A signal tower needs a pole that lifts its lights above a guard rail and leads the cable up inside. Both ends are held, watertight, in moulded sockets 16 mm deep, with bores of 25.2 mm at the floor and 25.5 mm at the mouth. The lower socket's floor is 4 mm above the machine panel, and the upper one's is 17 mm below the shoulder that carries the lights. That shoulder must stand between 110 and 172 mm above the panel. A plastic liner, 21.6 mm across, slides inside. A push on the tower bends the pole with 17.7 N m where it leaves the lower socket. It stands in the open on machines that are hosed down, and 20,000 are needed a year.

At 105 mm long the pole puts the shoulder at 4 + 105 + 17 = 126 mm, inside the allowed span. A 25 mm tube with a 1.5 mm wall leaves 0.1 mm a side for adhesive at the socket floor and 0.2 mm round the liner.

Its section modulus is 614 mm³, so 17.7 N m gives 29 MPa, far below the yield of aluminium 6063-T6. Anodising protects it from the washing water.

Each end has a groove 3 mm wide and 0.3 mm deep, starting 3 mm in, where the adhesive keys. The groove leaves 1.2 mm of wall. Even if the full moment reached it, the stress would stay under 40 MPa. Chamfers of 0.4 mm lead the ends into their sockets without scraping off the adhesive. Sawn tube needs only facing, chamfering and grooving on a lathe.

CAD program (FreeCAD, mm):

```python
"""Pole."""

import FreeCAD as App
import Part
from FreeCAD import Vector

POLE_D, POLE_WALL, POLE_L, POLE_CHAMFER = 25, 1.5, 105, 0.4
GLUE_AT, GLUE_W, GLUE_DEPTH = 3, 3, 0.3  # groove that keys the adhesive


def turned(*points):
    """Solid of revolution from (r, z) corners."""
    corners = [Vector(r, 0, z) for r, z in points]
    profile = Part.Face(Part.makePolygon(corners + corners[:1]))
    return profile.revolve(Vector(0, 0, 0), Vector(0, 0, 1), 360)


r, c = POLE_D / 2, POLE_CHAMFER
end = [(r - POLE_WALL, 0), (r - c, 0), (r, c), (r, GLUE_AT), (r - GLUE_DEPTH, GLUE_AT), (r - GLUE_DEPTH, GLUE_AT + GLUE_W), (r, GLUE_AT + GLUE_W)]

result = turned(*end, *[(x, POLE_L - z) for x, z in end[::-1]])
Part.show(result)
```
